A steep steel stair leads from a crane's cab up to its walkway, with 17 steps that each rise 220 mm and go forward 182 mm. Each step spans the 620 mm between two flat side plates, which measure 260 mm along the level. One person with tools puts 1.5 kN on the middle of a step, often with greasy soles. For ten stairs a year, 170 are made.

Grip comes from tread plate, and the span decides its shape. In the middle, 1,500 × 620 / 4 = 232 N m bends the step. A flat strip of 4 mm would see about 459 MPa, far beyond S235.

Turning the front edge down by 40 mm makes an angle section and brings the stress to about 113 MPa in the same 4 mm. The bend also gives a rounded nose that is safer for shins than a cut edge.

The step is 192 mm deep overall, so each overlaps the next by about 10 mm and no gap shows from above.

The blank is a laser-cut rectangle with one bend of 6 mm inside radius. Its square ends weld straight onto the side plates.

CAD program (CadQuery, mm):

```python
"""Stair tread."""

import cadquery as cq

STAIR_W = 620
STRINGER_W = 260
TREAD_W, TREAD_T = 190, 4
TREAD_PATH = [(-STRINGER_W / 2, 0), (TREAD_W - STRINGER_W / 2, 0), (TREAD_W - STRINGER_W / 2, -40)]


def bent_section(path, thickness, radius):
    """The section of a sheet bent along a centre line, with that inside radius."""
    (x0, y0), (x1, y1), (x2, y2) = path
    t = thickness / 2
    bend_x, bend_y = x1 - t - radius, y1 - t - radius
    return (
        cq.Workplane("XY")
        .moveTo(x0, y0 + t)
        .lineTo(bend_x, y1 + t)
        .tangentArcPoint((x1 + t, bend_y), relative=False)
        .lineTo(x2 + t, y2)
        .lineTo(x2 - t, y2)
        .lineTo(x1 - t, bend_y)
        .tangentArcPoint((bend_x, y1 - t), relative=False)
        .lineTo(x0, y0 - t)
        .close()
    )


result = bent_section(TREAD_PATH, TREAD_T, 1.5 * TREAD_T).extrude(STAIR_W / 2, both=True)
```
